One wall is wanted for the hollow column of a cantilever robot, on the side away from the arm. Heights are from the wall's foot. The wall fits between a front and a back plate whose inner faces are 380 mm apart. Its outer face follows their edges: 265 mm from the column's middle up to 2,309 mm, then leaning out to 420 mm at 2,690 mm, where a thick head flange lies on top. Diaphragms 10 mm thick meet it inside, their undersides at 439, 1,339 and 2,239 mm, and a sole plate below. The overhanging arm bends the column with 9.2 kN m, which pulls on this wall. All joints are welded. 100 a year.

The wall works as the tension flange of a box. With the opposite wall about 520 mm away, it carries 9,200 / 0.52 = 17.7 kN, or 4.7 MPa over 380 × 10 mm. Stiffness and weldability set the 10 mm, not strength. I use S355 plate.

Straight wall and flare could be two plates with a weld at the kink, but the pull tries to straighten that very line. I bend one laser-cut plate instead, by 22°, with a 25 mm inner radius, 2.5 times the thickness. The bend lies 60 mm above the top diaphragm, which steadies it.

The upper end is cut square to the sloping plate. Its inner edge then touches the head flange, and outside a vee about 4 mm high opens for the weld, with no bevel to grind.

The part in CadQuery (millimetres):

```python
"""Column far side. z = 0 is the hall's floor, 361 mm below the wall's foot; y = 0 is the column's middle."""

import math
import cadquery as cq

FLOOR_T = 16
FOOT_T = 12
SHIM_T = 4
BED_Z = FLOOR_T + SHIM_T + FOOT_T
TUBE = 150
BED_TOP = BED_Z + TUBE
PAD_H = 30
PAD_STEP = 8
SEAT_Z = BED_TOP + PAD_H - PAD_STEP
BLOCK_H = 60
CARRIAGE_T = 30
SKIM = 3
CARRIAGE_Z = SEAT_Z + BLOCK_H - SKIM
CARRIAGE_TOP = CARRIAGE_Z + CARRIAGE_T
COLUMN_W, COLUMN_D, HEAD_D, FLARE_Z, FLARE_R, WALL = 400, 530, 840, 2670, 25, 10
FLANGE_LEFT = 25
MOUNT_Z = 3076
PLINTH_H = 45
SOLE_Z = CARRIAGE_TOP + PLINTH_H
COLUMN_Z = SOLE_Z + FLANGE_LEFT
COLUMN_TOP = MOUNT_Z - FLANGE_LEFT

FLARE_SLOPE = math.atan2((HEAD_D - COLUMN_D) / 2, COLUMN_TOP - FLARE_Z)


def make_column_far_side():
    """Ends square, so that its inner edge meets the head flange and the weld fills the vee."""
    drop = WALL * math.sin(FLARE_SLOPE)
    top_y, top_z = -HEAD_D / 2 + drop * math.tan(FLARE_SLOPE), COLUMN_TOP - drop
    outer_bend = (-COLUMN_D / 2, FLARE_Z)
    inner_bend = (-COLUMN_D / 2 + WALL, FLARE_Z + WALL * math.tan(FLARE_SLOPE / 2))
    return (
        cq.Workplane("YZ")
        .polyline([
            (top_y, top_z),
            outer_bend,
            (-COLUMN_D / 2, COLUMN_Z),
            (-COLUMN_D / 2 + WALL, COLUMN_Z),
            inner_bend,
            (top_y + WALL * math.cos(FLARE_SLOPE), COLUMN_TOP),
        ])
        .close()
        .extrude(COLUMN_W / 2 - WALL, both=True)
        .edges("|X")
        .edges(cq.selectors.NearestToPointSelector((0, *outer_bend)))
        .fillet(FLARE_R)
        .edges("|X")
        .edges(cq.selectors.NearestToPointSelector((0, *inner_bend)))
        .fillet(FLARE_R + WALL)
    )


result = make_column_far_side()
```
